- Closes the back of a small rotary valve and seats the spring that holds its ceramic discs together.
- Datum: the valve body's back face, which lies on a plate; sizes in mm, "in" toward the discs.
- Body: M22 x 1 thread, 4.4 deep, then a 21 mm bore to a flat step 6 in. The disc chamber, 12.4 across, opens from the step. A gutter beside it, also open at the step and reaching 9.25 from the axis, leads seepage to an open vent, so none builds up pressure.
- Rotor: 12 across, from 2.3 to 6.3 in. An O-ring 12 x 1.5 on it is to keep seepage off stem and spring.
- Stem: 5.9 across, out through the back. Spring: 12 across, its outer end 13.3 out, force 85 N.
- Plate: 12 thick, with a 16.1 bore that must centre the valve. A coupling turns from 17.5 out.
- Seepage: water, ethanol, dilute bleach.
- 1,000 per year.

Seepage reaches this piece and the stem turns in it, so I turn it from PEEK, which stands the liquids and slides on steel.

A threaded collar, M22 x 1, screws into the body until a 20.6 mm nose meets the step and closes the chamber. The spring's force is then set by lengths, not by feel.

Behind the collar a 16 mm barrel fits the plate's 16.1 mm bore and centres the valve. Its 12.4 mm bore guides the spring, and the 3 mm floor carries it: 85 N over 12.4π x 3 = 117 mm² is 0.7 MPa in shear. The barrel ends 16.3 mm out, 1.2 mm short of the coupling. A hexagon 14 mm across flats on its end takes the spanner.

The O-ring's groove is 14.6 mm across and 2 mm wide. That leaves 1.3 mm for a 1.5 mm cord, a squeeze of 13%: enough to seal at no pressure, with little drag on the rotor.

The model, in build123d:

```python
"""Retainer. Its nose shuts the chamber, and its O-ring on the rotor keeps seepage from stem and spring. Its outside centres the valve in the plate."""

from build123d import *

UNDER = (Align.CENTER, Align.CENTER, Align.MAX)
CHAMBER_D, CHAMBER_L, CHAMBER_THREAD, STEP_Z = 12.4, 9.5, 22, 6
ROTOR_T = 4
STATOR_T = 3
GASKET_T = 0.8
GASKET_SEAT = 0.5
GASKET_SET = 0.1
STATOR_Z = CHAMBER_L + GASKET_SEAT - GASKET_T + GASKET_SET - STATOR_T
SEAL_Z = 3.9
SEAL_GROOVE_D = 14.6
SEAL_GROOVE_W = 2
STEM_D = 6
STEM_HEAD_T = 2.5
THRUST_T = 0.5
WASHER_T = 1.6
SPRING_L = 11
STEM_Z = STATOR_Z - ROTOR_T
SPRING_Z = STEM_Z - STEM_HEAD_T - THRUST_T - WASHER_T - SPRING_L
RETAINER_D = 16
RETAINER_END = 3
RETAINER_NOSE_D = 20.6
RETAINER_NOSE = 1.8
RETAINER_FLATS = 14


def hole(d, depth, *places):
    with Locations(*places):
        Cylinder(d / 2, depth, align=UNDER, mode=Mode.SUBTRACT)


def turned(*points):
    """Revolves an outline of (radius, z) about z."""
    with BuildPart() as part:
        with BuildSketch(Plane.XZ):
            with BuildLine():
                Polyline(*points, close=True)
            make_face()
        revolve(axis=Axis.Z)
    return part.part


end, nose, r, bore = SPRING_Z - RETAINER_END, RETAINER_NOSE_D / 2, RETAINER_D / 2, CHAMBER_D / 2
with BuildPart() as retainer:
    add(turned((STEM_D / 2, end), (r - 0.5, end), (r, end + 0.5), (r, 0.3), (CHAMBER_THREAD / 2, 0.3), (CHAMBER_THREAD / 2, STEP_Z - RETAINER_NOSE),
               (nose, STEP_Z - RETAINER_NOSE), (nose, STEP_Z), (bore, STEP_Z), (bore, SPRING_Z), (STEM_D / 2, SPRING_Z)))
    hole(SEAL_GROOVE_D, SEAL_GROOVE_W, (0, 0, SEAL_Z + SEAL_GROOVE_W / 2))
    with BuildSketch(Plane.XY.offset(end)):
        Circle(RETAINER_D)
        RegularPolygon(RETAINER_FLATS / 2, 6, major_radius=False, mode=Mode.SUBTRACT)
    extrude(amount=RETAINER_END - 0.5, mode=Mode.SUBTRACT)

result = retainer.part
```
